- Closes a servo's gear room, carries the upper shaft ends and mounts the servo. Must keep out splashes.
- Datum: centre of joint face, x toward output, z up, mm. Outline 40.2 x 20.6.
- Spigot below: round-ended, R9.17 about x ±9.8, 2 high, but only 1 beyond x 6.5, with a 0.6 seal cord round it.
- Bearing 13 x 3.5: x 10, z 9.4 to 12.9; 320 N at stall, 650 with a one-sided horn.
- Shaft 5.99, sealed above the bearing by a 1 mm ring; horn above z 15.
- Flanged bushes: 3.52 at x -1.25, z 9.4; 3.02 at x -10.55, z 9.5. The shafts in them end at z 12.3 and 11.4.
- Wheels: R8.83 about x 10, up to z 5.95; R7.7 (wheel 3) about x -1.25, z 6.2 to 9.1.
- Pinion 2: R2.2 about x -10.55, up to z 9.2, on a hub of R4.5 up to z 5.95.
- Shaft lug 3.2 wide, R7.65, z 5.95 to 9.2: stop it at ±95° from +x, at 4.9 N m.
- M2 cap screws at (±17.8, ±8).
- Tray face z 3.1, M4 screws on 48 x 10.
- 3,000 a year.

All gear-train seats open downward, so one milling set-up cuts them and holds their centres. The material is 6061-T6, because the lug presses on its stop with about 270 MPa at stall. That is just below yield and leaves no reserve for hard impacts.

The lug runs in an R8.4 track whose ends are parallel to its flanks, so it lands flat. The bearing seat is 12.99 mm for a light press. Above it, a 7.6 mm gland squeezes the shaft ring by 19.5 %. A 20 degree lead-in with rounded edges lets the ring pass uncut, and 0.4 mm of metal remains over the gland.

A rebate 0.47 mm deep squeezes the joint's cord by 22 %. It leaves only 0.35 mm of side wall there. The ears are 2.5 mm thick, with 4.5 mm holes slotted to the ends. Corner recesses 2 mm deep take the screw heads.

The model, in CadQuery:

```python
"""Top case."""

from math import acos, atan2, cos, degrees, hypot, radians, sin, tan
import cadquery as cq

CASE_L, CASE_W, CASE_R = 40.2, 20.6, 1.5
BOTTOM_H, MIDDLE_H, TOP_H = 8, 19.3, 12.7
LOWER_SEAM = BOTTOM_H
UPPER_SEAM = LOWER_SEAM + MIDDLE_H
SCREW_X, SCREW_Y = 17.8, 8
RECESS_R, RECESS_H = 2.8, 2
RECESS_CHAMFER, RECESS_CHAMFER_STOP = 0.25, 1.4
TOP_CHAMFER = 0.5
SEAM_CHAMFER = 0.1
SCREW_CLEAR = 2.2
EAR_L, EAR_Z, EAR_T, EAR_R = 54.6, 3.1, 2.5, 1.5
MOUNT_X, MOUNT_Y, MOUNT_D, MOUNT_SLOT = 24, 5, 4.5, 2.2
EAR_CHAMFER, EAR_CHAMFER_X = 0.2, 22.1
OUTPUT_X = 10
PLATEAU_H, PLATEAU_R, PLATEAU_CHAMFER = 0.9, 8.1, 0.4
PLATEAU_CORNER, PLATEAU_NOSE = (-15.4, 6.2), (-18.6, 3.3)
RAMP_X = -12.5
BOSS_D, BOSS_H, BOSS_CHAMFER = 12.4, 0.9, 0.3
TOP_FULL_H = TOP_H + PLATEAU_H + BOSS_H
ROOM_X, ROOM_R = 9.8, 9.2
GLAND_W = 0.75
GLAND_H = 0.47
POCKET_R = 8.1
LEAD_IN, SMALL_LEAD_IN = 0.3, 0.15  # the small one on the short bush seats, as the bushes have the large one
PINION_1, WHEEL_2 = (0.3, 13), (0.3, 49)  # module, teeth
PINION_3, OUTPUT_WHEEL = (0.5, 11), (0.5, 34)


def pitch_d(gear):
    module, teeth = gear
    return module * teeth


def centres(pinion, wheel):
    return (pitch_d(pinion) + pitch_d(wheel)) / 2


CENTRE_X = OUTPUT_X - centres(PINION_3, OUTPUT_WHEEL)
REAR_X = CENTRE_X - centres(PINION_1, WHEEL_2)
END_PLAY = 0.1
GEAR_ROOM = 0.25
WHEEL_3_T = 2.9
OUTPUT_WHEEL_T = 4.8
PINION_1_L, PINION_3_L = 3.05, OUTPUT_WHEEL_T + GEAR_ROOM + WHEEL_3_T
TOP_BUSH_SEAT, REAR_BUSH_SEAT = 3.5, 3
FLANGE_T = 0.2
BUSH_SEAT_H, BUSH_RELIEF_H, REAM_STOCK = 2.2, 0.9, 0.2
SPOT_FACE_D, SPOT_FACE_H = 5, 0.1  # keeps the upper rear bush off the teeth of wheel 3
FLOOR_T = 0.8
BOARD_T = 0.8
UNDER_BOARD = 1.4
OVER_BOARD = 0.3
MOTOR_L = 20
DECK_T = 1.9
BEARING_D, BEARING_W, OUTER_RING_BORE = 13, 3.5, 11.2  # 618/6
BEARING_SEAT = 12.99
RELIEF_H = 0.1
LUG_W = 3.2
TRACK_R = 8.4
TRACK_CORNER = 0.75
STOP_ANGLE = 95
SHAFT_GLAND_D = 7.6
SHAFT_GLAND_H = 1.2
SHAFT_CLEAR = 6.2
GLAND_LEAD_ANGLE, GLAND_LEAD_L, GLAND_ROUND = 20, 0.5, 0.2  # the shaft seal's lead-in, with rounded edges as in ISO 3601-2
GLAND_MOUTH_D = SHAFT_GLAND_D + 2 * GLAND_LEAD_L * tan(radians(GLAND_LEAD_ANGLE))
BOARD_Z = FLOOR_T + UNDER_BOARD
BOARD_TOP = BOARD_Z + BOARD_T
MOTOR_FACE = BOARD_TOP + OVER_BOARD + MOTOR_L
DECK_Z = MOTOR_FACE + DECK_T
GEAR_1_Z = DECK_Z + FLANGE_T
GEAR_3_Z = GEAR_1_Z + PINION_1_L
ROOM_Z = GEAR_3_Z + OUTPUT_WHEEL_T + 0.3
CEILING_Z = GEAR_3_Z + PINION_3_L + END_PLAY + FLANGE_T
CORNERS = [(i * SCREW_X, j * SCREW_Y) for i, j in ((-1, -1), (1, -1), (1, 1), (-1, 1))]
MOUNTS = [(i * MOUNT_X, j * MOUNT_Y) for i, j in ((-1, -1), (1, -1), (1, 1), (-1, 1))]
PLATEAU_TANGENT = degrees(atan2(PLATEAU_CORNER[1], PLATEAU_CORNER[0] - OUTPUT_X) - acos(PLATEAU_R / hypot(PLATEAU_CORNER[0] - OUTPUT_X, PLATEAU_CORNER[1])))


def polar(radius, angle):
    return radius * cos(radians(angle)), radius * sin(radians(angle))


def level(z, x=0):
    return cq.Workplane("XY", origin=(x, 0, z))


def turned(points, x, z):
    """A section of (radius, height) points, revolved about the upright axis at x, from z up."""
    return cq.Workplane("XZ", origin=(x, 0, z)).polyline(points).close().revolve(360, (0, 0), (0, 1))


def round_ended(radius, height, half=ROOM_X):
    """The shape of the spigots and of all that follows them."""
    return level(0).slot2D(2 * half + 2 * radius, 2 * radius).extrude(height)


def corner_recesses():
    """Room for the four screw heads, open to the side and the end."""
    return (
        level(TOP_H - RECESS_H)
        .pushPoints([(x + RECESS_R * x / SCREW_X, y + RECESS_R * y / SCREW_Y) for x, y in CORNERS])
        .rect(4 * RECESS_R, 4 * RECESS_R)
        .extrude(RECESS_H)
        .edges("|Z")
        .fillet(RECESS_R)
    )


def recess_chamfers(z):
    """What the chamfer takes off the outer edge of the recess floors at z."""
    rim = (
        level(z)
        .rect(CASE_L, CASE_W)
        .extrude(-1)
        .edges("|Z")
        .fillet(CASE_R)
        .faces(">Z")
        .edges()
        .chamfer(RECESS_CHAMFER)
    )
    reach = 2 * (RECESS_R - RECESS_CHAMFER_STOP)
    return (
        level(z)
        .pushPoints([(x + reach / 2 * x / SCREW_X, y + reach / 2 * y / SCREW_Y) for x, y in CORNERS])
        .rect(2 * reach, 2 * reach)
        .extrude(-2 * RECESS_CHAMFER)
        .cut(rim)
    )


def stop_track(z, height):
    """What the stop lug sweeps, about the output's axis."""
    apex, (x, y) = -LUG_W / 2 / sin(radians(STOP_ANGLE)), polar(2 * TRACK_R, STOP_ANGLE)
    rest = (
        level(z, OUTPUT_X)
        .polyline([(apex, 0), (apex + x, y), (-2 * TRACK_R, 0), (apex + x, -y)])
        .close()
        .extrude(height)
    )
    return (
        level(z, OUTPUT_X)
        .circle(TRACK_R)
        .extrude(height)
        .cut(rest)
        .edges("|Z")
        .edges("<X")
        .fillet(TRACK_CORNER)
    )


def bush_seat(seat, x, z):
    """A reamed seat above z, with its lead-in and the reamer's relief."""
    wall, relief = seat / 2, (seat - REAM_STOCK) / 2
    top = BUSH_SEAT_H + BUSH_RELIEF_H
    return turned(
        [(0, 0), (wall + SMALL_LEAD_IN, 0), (wall, SMALL_LEAD_IN), (wall, BUSH_SEAT_H), (relief, BUSH_SEAT_H), (relief, top), (0, top)],
        x,
        z,
    )


def shaft_gland(z):
    """The room over the upper bearing, above z: the relief for its inner ring, then the seal's lead-in and gland."""
    relief, mouth, wall = OUTER_RING_BORE / 2, GLAND_MOUTH_D / 2, SHAFT_GLAND_D / 2
    return (
        turned(
            [(0, 0), (relief, 0), (relief, RELIEF_H), (mouth, RELIEF_H), (wall, RELIEF_H + GLAND_LEAD_L), (wall, SHAFT_GLAND_H), (0, SHAFT_GLAND_H)],
            OUTPUT_X,
            z,
        )
        .edges("%CIRCLE")
        .filter(lambda e: wall - 0.01 < e.radius() < mouth + 0.01)
        .fillet(GLAND_ROUND)
    )


room, ceiling = ROOM_Z - UPPER_SEAM, CEILING_Z - UPPER_SEAM

ears = (
    level(EAR_Z)
    .rect(EAR_L, CASE_W)
    .extrude(EAR_T)
    .edges("|Z")
    .fillet(EAR_R)
    .cut(level(EAR_Z).pushPoints(MOUNTS).circle(MOUNT_D / 2).extrude(EAR_T))
    .cut(
        level(EAR_Z)
        .pushPoints([(x + MOUNT_D / 2 * x / MOUNT_X, y) for x, y in MOUNTS])
        .rect(MOUNT_D, MOUNT_SLOT)
        .extrude(EAR_T)
    )
    .faces("<Z or >Z")
    .edges()
    .chamfer(EAR_CHAMFER)
)
# the side chamfers stop short of the case
ears = ears.union(
    level(EAR_Z)
    .pushPoints([(0, j * (CASE_W - 1) / 2) for j in (-1, 1)])
    .rect(2 * EAR_CHAMFER_X, 1)
    .extrude(EAR_T)
)

x, y = polar(PLATEAU_R, PLATEAU_TANGENT)
plateau = (
    level(TOP_H)
    .moveTo(OUTPUT_X + x, y)
    .lineTo(*PLATEAU_CORNER)
    .lineTo(*PLATEAU_NOSE)
    .lineTo(PLATEAU_NOSE[0], -PLATEAU_NOSE[1])
    .lineTo(PLATEAU_CORNER[0], -PLATEAU_CORNER[1])
    .lineTo(OUTPUT_X + x, -y)
    .threePointArc((OUTPUT_X + PLATEAU_R, 0), (OUTPUT_X + x, y))
    .close()
    .extrude(PLATEAU_H)
    .faces(">Z")
    .edges()
    .filter(lambda e: e.Center().x > PLATEAU_CORNER[0])
    .chamfer(PLATEAU_CHAMFER)
)
plateau = plateau.cut(
    cq.Workplane("XZ")
    .polyline([(PLATEAU_NOSE[0], TOP_H), (RAMP_X, TOP_H + PLATEAU_H), (RAMP_X, TOP_FULL_H), (PLATEAU_NOSE[0], TOP_FULL_H)])
    .close()
    .extrude(CASE_W / 2, both=True)
)

case = (
    level(0)
    .rect(CASE_L, CASE_W)
    .extrude(TOP_H)
    .edges("|Z")
    .fillet(CASE_R)
    .faces(">Z")
    .edges()
    .chamfer(TOP_CHAMFER)
    .faces("<Z")
    .edges()
    .chamfer(SEAM_CHAMFER)
    .union(ears)
    .union(plateau)
    .union(level(TOP_H + PLATEAU_H, OUTPUT_X).circle(BOSS_D / 2).extrude(BOSS_H))
    .faces(">Z")
    .edges()
    .chamfer(BOSS_CHAMFER)
)
# screw recesses and holes
case = (
    case.cut(corner_recesses())
    .cut(recess_chamfers(TOP_H - RECESS_H))
    .cut(level(0).pushPoints(CORNERS).circle(SCREW_CLEAR / 2).extrude(TOP_H))
)
# gear room with the seal's rebate
case = case.cut(round_ended(ROOM_R, room)).cut(round_ended(ROOM_R + GLAND_W, GLAND_H))
# pocket for wheel 3 and pinion 2, the bearing's way in and the track of the stop lug
case = (
    case.cut(
        level(room, (CENTRE_X - ROOM_X) / 2)
        .slot2D(CENTRE_X + ROOM_X + 2 * POCKET_R, 2 * POCKET_R)
        .extrude(ceiling - room)
    )
    .cut(level(room, OUTPUT_X).circle(BEARING_D / 2 + LEAD_IN).extrude(ceiling - room))
    .cut(stop_track(room, ceiling - room))
)
# bearing seat, shaft hole, relief for the inner ring and seal gland with its lead-in
seat = BEARING_SEAT / 2
case = (
    case.cut(turned([(0, 0), (seat + LEAD_IN, 0), (seat, LEAD_IN), (seat, BEARING_W), (0, BEARING_W)], OUTPUT_X, ceiling))
    .cut(level(ceiling, OUTPUT_X).circle(SHAFT_CLEAR / 2).extrude(TOP_H))
    .cut(shaft_gland(ceiling + BEARING_W))
)
# bush seats
case = (
    case.cut(level(ceiling, REAR_X).circle(SPOT_FACE_D / 2).extrude(SPOT_FACE_H))
    .cut(bush_seat(TOP_BUSH_SEAT, CENTRE_X, ceiling))
    .cut(bush_seat(REAR_BUSH_SEAT, REAR_X, ceiling + SPOT_FACE_H))
)

result = case
```
